A speaker cabinet of 23 kg, packed, stands on four of these, so we need 8,000 a year. Each sits under a plywood bottom at a 3 mm pilot hole, 12 mm deep, meant for a 4.2 mm screw. The nearest neighbour is the washer of another screw, 9 mm across and 18 mm away between centres; such heads hang 4.4 mm below the bottom and must never touch the floor. The foot has to grip polished hall floors without scratching them, and survive being dragged.

Grip without scratches calls for rubber, with the metal screw kept well away from the floor. The foot is 10 mm high, which holds the neighbouring screw heads 5.6 mm clear. At 22 mm in diameter it stays 2.5 mm from the nearest washer.

A 4 mm web at the top is clamped by the screw and a washer inside a 10 mm recess. Washer and head together take 4.3 mm, so the head ends 1.7 mm above the floor. The washer spreads the clamping; a bare head would pull into the rubber.

The foot is compression moulded. The outside narrows by 1 mm in radius over its height and the recess opens toward its mouth, so both leave the mould freely. A 4 mm radius round the lower edge lets the foot ride over a floor joint when it is dragged.

The model, in CadQuery:

```python
"""Foot, drawn upside down: the face against the case is at z = 0, and the floor is at z = FOOT_H."""

import cadquery as cq

FOOT_H = 10
FOOT_D = 22
FOOT_WEB = 4


def turned(*profile):
    return cq.Workplane("XZ").polyline(profile).close().revolve(360, (0, 0), (0, 1))


r = FOOT_D / 2
result = (
    turned((0, 0), (r, 0), (r - 1, FOOT_H), (0, FOOT_H))
    .edges(">Z")
    .fillet(4)
    .cut(turned((0, 0), (2.2, 0), (2.2, FOOT_WEB), (5, FOOT_WEB), (5.2, FOOT_H), (0, FOOT_H)))
)
```
